The round nose of a drone protects its camera, rolls with it, and is what the aircraft stands on after landing, with about 65 N. From the ball's centre: the outer surface is a sphere of 82 mm radius, easing to 80 mm radius at its rear edge 43.5 mm aft. A 2 mm plate of 155 mm diameter closes the back, its front face 39 mm aft, with four M3 screws at 68 mm radius on the diagonals. A bonded window, 1.5 mm thick and 52 mm wide, lies flush and runs from 14° above the horizon ahead to 32 mm aft on the underside. Roll must end at ±123° against fixed lugs that start 46 mm aft, near 62 mm radius; the plate has a slot there at the top, 6 mm high and 7.5° wide. The roll motor peaks at 0.3 N m. It flies in rain. 100 a year.

The ball is a shell with a rebate, screw bosses and a stop inside, which a mould could release only with moving cores. At 100 a year I print it in PA12, then fill and paint it for a smooth, closed surface.

The wall is 1.8 mm. Round the window a ledge about 1.9 mm thick reaches 3 mm under the pane, and the rebate leaves 0.25 mm at its edge and 0.08 mm of glue below, which seals the window. Thin slivers can remain where the rebate runs out, and need care in finishing.

The back needs a seal too. At the plate the wall's inside radius is about 78.6 mm and the plate's is 77.5 mm, which alone would leave an open ring of 1.1 mm, and the finger has 0.25 mm of play in its slot. So the plate lies on a land, 3 mm thick, that runs all round the wall and reaches 2.5 mm under the plate's edge, and the finger stands on a foot that covers the slot by 2 mm all round. Neutral-cure silicone seals both gaps: a smear on the foot round the finger before the plate goes on, and a bead in the ring once it is screwed on, flush with its rear face. To open the ball the bead is cut, and the smear tears as the plate comes off.

Four bosses take melted-in M3 inserts, in holes 6 mm deep. A finger, 5.5 mm thick and 7° wide, passes through the plate's slot to 53 mm aft. It clocks the ball on the plate and meets the lugs at the end of the roll. At 0.3 N m it feels 0.3 / 0.062 = 5 N, and about 1 MPa at its root.

CAD program (build123d, mm):

```python
"""Nose housing."""

import functools
import math
from build123d import *

GLUE = 0.08
INSERT_D = 4
BALL_R = 82
NOSE_BACK = 43.5
NOSE_BACK_R = 80
NOSE_WALL = 1.8
WINDOW_W, WINDOW_T, WINDOW_AIM, WINDOW_TOP, WINDOW_END, WINDOW_LEDGE = 52, 1.5, 49, (54.5, 73), (-74.5, -77.5), 3
BACK_PLATE_Y = 39
BACK_PLATE_R = 77.5
SEAT_W, SEAT_T = 2.5, 3  # the land under the back plate's edge
NOSE_SCREW_R = 68
FINGER_R = (59, 64.5)
FINGER_END = 53
FINGER_ANGLE = 7
UP = (Align.CENTER, Align.CENTER, Align.MIN)
DOWN = (Align.CENTER, Align.CENTER, Align.MAX)
TO_Y = Rot(-90, 0, 0)


def sin(degrees):
    return math.sin(math.radians(degrees))


def cos(degrees):
    return math.cos(math.radians(degrees))


def steps(first, last, count):
    return [first + (last - first) * k / (count - 1) for k in range(count)]


def sector(inner, outer, first, last):
    with BuildSketch() as part:
        Circle(outer)
        Circle(inner, mode=Mode.SUBTRACT)
        Polygon((0, 0), *[(2 * outer * cos(a), 2 * outer * sin(a)) for a in steps(first, last, 3)], align=None, mode=Mode.INTERSECT)
    return part.sketch


WINDOW = Rot(90 + WINDOW_AIM, 0, 0)  # z points out through the middle of the window


@functools.cache
def nose_body(wall):
    """The ball and its neck about the y axis, wall inside the outer face."""
    r, back = BALL_R - wall, NOSE_BACK + (wall > 0)
    with BuildPart() as nose:
        with BuildSketch():
            with BuildLine():
                ThreePointArc((0, -r), (r * cos(45), -r * sin(45)), (r, 0))
                TangentArc((r, 0), (NOSE_BACK_R - wall, back), tangent=(0, 1))
                Polyline((NOSE_BACK_R - wall, back), (0, back), (0, -r))
            make_face()
        revolve(axis=Axis.Y)
    return nose.part


def window_outline(grow=0):
    """Seen along the window's own axis: round at the top, square to the seam at the back."""
    half, (side, top), (corner, end) = WINDOW_W / 2 + grow, WINDOW_TOP, WINDOW_END
    with BuildSketch() as outline:
        with BuildLine():
            EllipticalCenterArc((0, side), half, top + grow - side, start_angle=0, arc_size=180)
            Line((-half, side), (-half, corner - grow))
            ThreePointArc((-half, corner - grow), (0, end - grow), (half, corner - grow))
            Line((half, corner - grow), (half, side))
        make_face()
    return outline.sketch


def window_prism(grow):
    return WINDOW * Solid.extrude(window_outline(grow).face(), (0, 0, 2 * BALL_R))


FINGER = (270 - FINGER_ANGLE / 2, 270 + FINGER_ANGLE / 2)

with BuildPart() as housing:
    add(nose_body(0))
    add(nose_body(NOSE_WALL), mode=Mode.SUBTRACT)
    add((nose_body(1) - nose_body(WINDOW_T + 2)) & window_prism(2))  # the ledge under the window
    with Locations(Pos(0, BACK_PLATE_Y, 0) * TO_Y):
        Cylinder(BACK_PLATE_R + 0.2, 10, align=UP, mode=Mode.SUBTRACT)
        with PolarLocations(NOSE_SCREW_R, 4, 45):  # bosses for the back plate
            with Locations((3.2, 0)):
                Box(15.4, 9, 8, align=DOWN)
            Cylinder(INSERT_D / 2, 6, align=DOWN, mode=Mode.SUBTRACT)
    with BuildSketch(Plane.XZ.offset(-BACK_PLATE_Y)):  # the land backs the gap round the plate
        Circle(BALL_R - 2.4)
        Circle(BACK_PLATE_R - SEAT_W, mode=Mode.SUBTRACT)
    extrude(amount=SEAT_T)
    # a finger reaches through the back plate: it clocks the ball and is its end stop. Its foot covers the plate's slot
    spread = math.degrees(SEAT_W / FINGER_R[0])
    foot = sector(FINGER_R[0] - SEAT_W, BALL_R - 2.4, FINGER[0] - spread, FINGER[1] + spread)
    for outline, end in ((foot, BACK_PLATE_Y), (sector(*FINGER_R, *FINGER), FINGER_END)):
        extrude(TO_Y * Pos(0, 0, end) * outline, end - BACK_PLATE_Y + 8, dir=(0, -1, 0))
    add(window_prism(0.25) - nose_body(WINDOW_T + GLUE), mode=Mode.SUBTRACT)
    add(window_prism(-WINDOW_LEDGE), mode=Mode.SUBTRACT)

result = housing.part
```
